Two small rope sheaves stand side by side between a lower plate and a cover plate. Each turns on a ball bearing, and each bearing needs a post to sit on. Heights are from the lower plate's top face.

- The cover's underside is at 26 mm. An M8 screw passes through cover and post into a thread in the lower plate, and clamps the stack.
- Bearing 6201: 12 mm bore, 10 mm wide, its middle at 13 mm. Its inner ring is 18.4 mm across at the face; nothing fixed may touch the outer ring.
- A loose spacer, 8 mm long with a 12.2 mm bore, fills the room between bearing and cover.
- The rope pushes the sheave sideways with up to 1.6 kN, and 2.5 kN on overload.
- 400 a year, indoors.

The bearing's lower face lies at 13 - 5 = 8 mm, so the post is a collar 8 mm high with a thinner seat above it. The collar is 17.5 mm across: it supports the inner ring almost to its edge and stays clear of the outer one.

The seat is 11.99 mm, an easy fit in the bearing's bore. The hole is 8.2 mm, close round the M8 screw, which leaves a wall of 1.9 mm.

The post ends at 25.5 mm, half a millimetre under the cover. The screw therefore clamps collar, inner ring and spacer, and never the post alone. That clamped stack takes the sideways push into both plates.

It is turned from free-cutting steel bar and parted off, then zinc plated with the seat masked.

CAD program (FreeCAD, mm):

```python
"""Guide post."""

import FreeCAD as App
import Part
from FreeCAD import Vector

GUIDE_GAP = 26
BEARING = {"6002": (15, 32, 9), "6003": (17, 35, 10), "6201": (12, 32, 10), "61826": (130, 165, 18)}


def turned(*corners):
    """A half section about Z from (diameter, z) corners; a third number chamfers that corner."""
    spots, points = [Vector(c[0] / 2, 0, c[1]) for c in corners], []
    for k, corner in enumerate(corners):
        if len(corner) > 2:
            for near in (spots[k - 1], spots[(k + 1) % len(spots)]):
                points.append(spots[k] + (near - spots[k]).normalize() * corner[2])
        else:
            points.append(spots[k])
    return Part.Face(Part.makePolygon(points + [points[0]]))


GUIDE_POST_BORE = 8.2
GUIDE_COLLAR = (GUIDE_GAP - BEARING["6201"][2]) / 2


def make_guide_post():
    seat = BEARING["6201"][0] - 0.01
    section = turned(
        (GUIDE_POST_BORE, 0, 0.3),
        (17.5, 0, 0.5),
        (17.5, GUIDE_COLLAR),
        (seat, GUIDE_COLLAR),
        (seat, GUIDE_GAP - 0.5, 0.5),
        (GUIDE_POST_BORE, GUIDE_GAP - 0.5),
    )
    return section.revolve(Vector(0, 0, 0), Vector(0, 0, 1), 360)


result = make_guide_post()
Part.show(result)
```
